Half of a two-blade folding propeller for a spraying drone, turning anticlockwise seen from above. Distances are from the blade's own pivot, which lies 44 mm from the rotor's axis.

- Lift: 125 N per blade at 1,770 rpm, 230 N at 2,400 rpm.
- Pivot: a 12 mm steel sleeve; 16 mm of height between two washers 36 mm across, whose friction holds the folded blade.
- It folds by at least 90° each way. Two 10 mm screw heads stand 30.6 mm toward the rotor's axis, 13.4 mm to either side.
- The next rotor's axis is 1,560 mm from this rotor's axis; keep 100 mm between tips.
- Rain, sun, spray; the blade may be damp throughout.
- The maker cannot mould solid plastic thicker than 6.6 mm without voids.
- 12,000 a year.

Centrifugal pull rules this part. About 0.29 kg centred 0.33 m from the rotor's axis pulls 0.29 × 0.33 × 251² = 6.0 kN at 2,400 rpm. At 12,000 a year the blade is moulded, in PA6-GF30 for stiffness.

No section may exceed 6.6 mm, so the neck is wide and flat, 39 × 6.6 mm. Half that width also passes the hub's screw heads when folded. The eye fills the 16 mm between the washers and is cored from both faces to a 3 mm web. The grooves loop round the sleeve and run out along the pull, so the ribs between them stay unbroken. About 200 mm² remains where they end: 30 MPa before bending and notches, so a spin and fatigue test is needed.

The blade reaches 656 mm, which leaves 160 mm between tips. Pitch falls from 21° to 7° toward the tip as speed rises. The section is thickest a quarter of the way back, which carries its mass forward, so that the damp blade does not diverge in torsion.

The part in build123d (millimetres):

```python
"""CCW blade."""

from collections import namedtuple
from math import acos, cos, degrees, radians, sin, tan
from build123d import *

BLADE_ROOT = 16
SLEEVE_D = 12
NECK_SECTION, WING_SECTION = (0, 0.5, 0.8, 0.96, 1, 1, 1, 1, 1, 0.96, 0.8, 0.5, 0), (0, 0.5, 0.8, 0.96, 1, 0.98, 0.86, 0.66, 0.46, 0.32, 0.21, 0.11, 0)
BLADE_T, NECK_BLEND = 6.6, 4                # the neck is wide and flat, no thicker than nylon moulds without voids
EYE_R, EYE_WEB, GROOVE_W, GROOVE_RUN, GROOVE_LOOP, GROOVES = 19, 3, 1.5, 9, (11, 13.2), ((8.8, 2.5), (4.8, 7.2))
BLADE_ROWS = [(0, 35, BLADE_T, 0, 0, 0, 0), (20, 39, BLADE_T, 0, 0, 0, 0), (42, 44, BLADE_T, 4, -1, 0, 0.1), (80, 64, BLADE_T, 15, -9, -0.5, 0.4),
              (135, 100, BLADE_T, 21, -19, -2, 1), (210, 106, BLADE_T, 17, -19, 2, 1), (320, 93, BLADE_T, 12.5, -15, 9, 1), (450, 74, 6.2, 9.5, -11, 16, 1),
              (560, 57, 4.8, 7.5, -9, 21, 1), (625, 44, 3.4, 7, -10, 23, 0.9), (656, 24, 2.4, 7, -16, 24, 0.8)]
Z = Vector(0, 0, 1)
CUT, SIDES = Mode.SUBTRACT, (1, -1)
Bore = namedtuple("Bore", "at along d depth tap thread ream", defaults=(0, 0, False))


def polar(r, angle):
    return r * cos(radians(angle)), r * sin(radians(angle))


def oblong(x0, x1, y0, y1, r=0):
    return [(x0, y0, r), (x1, y0, r), (x1, y1, r), (x0, y1, r)]


def corner_arcs(corners):
    """Start, middle and end of the arc at each corner (u, v, radius)."""
    points, arcs = [Vector(*c[:2]) for c in corners], []
    for k, corner in enumerate(corners):
        here, r = points[k], corner[2] if len(corner) > 2 else 0
        back, on = (points[k - 1] - here).normalized(), (points[(k + 1) % len(points)] - here).normalized()
        half = acos(max(-1, back.dot(on))) / 2
        arcs.append((here + back * r / tan(half), here + (back + on).normalized() * (r / sin(half) - r), here + on * r / tan(half)) if r else (here,) * 3)
    return arcs


def turning(corners):
    return 1 if sum(a[0] * b[1] - a[1] * b[0] for a, b in zip(corners, [*corners[1:], corners[0]])) > 0 else -1


def inset(corners, by):
    """The same outline, moved inward all round."""
    points, sense, moved = [Vector(*c[:2]) for c in corners], turning(corners), []
    for k, corner in enumerate(corners):
        a, b = (points[k] - points[k - 1]).normalized(), (points[(k + 1) % len(points)] - points[k]).normalized()
        p = points[k] + Z.cross(a + b) * (sense * by / (1 + a.dot(b)))
        r = corner[2] if len(corner) > 2 else 0
        moved.append((p.X, p.Y, r and max(r - by * (1 if a.cross(b).Z * sense > 0 else -1), 0.2)))
    return moved


def outline_edges(corners):
    arcs, edges = corner_arcs(corners[::turning(corners)]), []
    for (start, middle, end), following in zip(arcs, [*arcs[1:], arcs[0]]):
        if (end - start).length > 1e-6:
            edges.append(Edge.make_three_point_arc(start, middle, end))
        if (following[0] - end).length > 1e-6:
            edges.append(Edge.make_line(end, following[0]))
    return edges


def outline(corners, plane=Plane.XY):
    """A sketch of lines and corner radii."""
    return plane * Face(Wire(outline_edges(corners)))


def flank(low, high):
    """The face between two edges: a plane or a cone wherever it is one."""
    a, b, c, d = low @ 0, low @ 1, high @ 1, high @ 0
    if low.geom_type == GeomType.LINE and abs((b - a).cross(d - a).normalized().dot(c - a)) < 1e-7:
        return Face(Wire.make_polygon([a, b, c, d]))
    if low.geom_type == GeomType.CIRCLE and (high.arc_center - low.arc_center).cross(low.normal()).length < 1e-6:
        return Face.revolve(Edge.make_line(a, d), degrees(low.length / low.radius), Axis(low.arc_center, (a - low.arc_center).cross(low % 0)))
    return Face.make_surface_from_curves(low, high)


def tiers(levels, plane=Plane.XY, mode=Mode.ADD):
    """A ruled loft through (height, outline) levels."""
    rings = [[plane.offset(z) * edge for edge in outline_edges(corners)] for z, corners in levels]
    sides = [flank(low, high) for below, above in zip(rings, rings[1:]) for low, high in zip(below, above)]
    add(Solid(Shell([Face(Wire(rings[0])), *sides, Face(Wire(rings[-1]))])), mode=mode)


def drafted(corners, z0, z1, angle, plane=Plane.XY, mode=Mode.ADD):
    """An outline at z0 that narrows toward z1."""
    tiers([(z0, corners), (z1, inset(corners, abs(z1 - z0) * tan(radians(angle))))], plane, mode)


def bosses(points, z0, z1, d, angle=0.0, mode=Mode.ADD):
    """Upright round bosses or cored holes, d across at z0, that narrow toward z1."""
    h = abs(z1 - z0)
    planes = [Plane(origin=(*p[:2], z0), z_dir=Z * (z1 - z0)) for p in points]
    add([Solid.make_cone(d / 2, d / 2 - h * tan(radians(angle)), h, p) if angle else Solid.make_cylinder(d / 2, h, p) for p in planes], mode=mode)


def turned(profile, place=Location(), mode=Mode.ADD):
    """A revolve of (r, z) about the z axis of place."""
    revolve(place * outline(profile, Plane.XZ), Axis(place), mode=mode)


def drill(holes):
    """Cuts a table of holes; threads stand at their major diameter."""
    for cutters in ([(h, h.d, h.depth) for h in holes], [(h, h.tap, h.thread) for h in holes if h.tap]):
        if cutters:
            add([Solid.make_cylinder(d / 2, depth + 1, Plane(origin=Vector(h.at) - h.along, z_dir=h.along)) for h, d, depth in cutters], mode=CUT)


def camber_point(row, u, hand):
    """On the blade's mean line: u runs from -1 at the trailing edge to 1 at the leading edge."""
    x, chord, _, pitch, y, z, blend = row
    run, rise = polar(chord / 2 * u, pitch)
    return Vector(x, hand * (y + run), z + rise + 0.04 * blend * chord * (1 - u * u))


def airfoil(row, hand):
    thick, blend = row[2], row[6]
    upper = [thick / 2 * (neck + blend * (wing - neck)) for neck, wing in zip(NECK_SECTION, WING_SECTION)]
    heights = upper + [-height for height in upper[-2:0:-1]]
    points = [camber_point(row, cos(radians(15 * k)), hand) + Z * heights[k] for k in range(-6, 18)]
    return Face(Wire([Edge.make_spline(points, periodic=True, parameters=list(range(25)))]))


BLADE_EYE = [Bore((0, 0, BLADE_ROOT / 2), -Z, SLEEVE_D + 0.06, BLADE_ROOT, ream=True)]


def blade_moulding(hand):
    """The neck blends into the eye, whose ribs run unbroken round the sleeve and out along the pull."""
    half, end = BLADE_ROOT / 2, EYE_R + GROOVE_RUN + 4
    inner, outer = GROOVE_LOOP
    eye = [(EYE_R - 0.1, BLADE_T / 2 - 0.15, 0), (EYE_R - NECK_BLEND, BLADE_T / 2 + 0.15, NECK_BLEND), (EYE_R - NECK_BLEND - 0.1, half, 0), (0, half, 0)]
    with BuildPart() as grooves:
        loop = [(end, outer), (-outer, outer, outer), (-outer, -outer, outer), (end, -outer), (end, -inner), (-inner, -inner, inner), (-inner, inner, inner), (end, inner)]
        for plan in (loop, *[oblong(x, end, s * y - GROOVE_W / 2, s * y + GROOVE_W / 2, GROOVE_W / 2) for x, y in GROOVES for s in SIDES]):
            drafted(plan, half + 0.5, EYE_WEB / 2, 1)
        run_out = [(EYE_R + GROOVE_RUN, BLADE_T / 2 + 0.3), (EYE_R - 1, EYE_WEB / 2 - 0.1)]
        turned([(EYE_R - 1, 0), (2 * end, 0), (2 * end, half + 1), (EYE_R + GROOVE_RUN, half + 1), *run_out], Rot(0, 0, 180), CUT)
    with BuildPart() as wing:
        loft([airfoil(row, hand) for row in BLADE_ROWS])
        turned([(r, -z, radius) for r, z, radius in eye[::-1]] + [(EYE_R, 0, 0)] + eye, Rot(0, 0, 180))
        bosses([(0, 0)], -half, half, SLEEVE_D - 0.6, mode=CUT)
        for turn in (0, 180):
            add(grooves.part, rotation=(turn, 0, 0), mode=CUT)
    return wing.part


moulding = blade_moulding(1)
holes = BLADE_EYE

with BuildPart() as piece:
    add(moulding)
    drill(holes)

result = piece.part
```
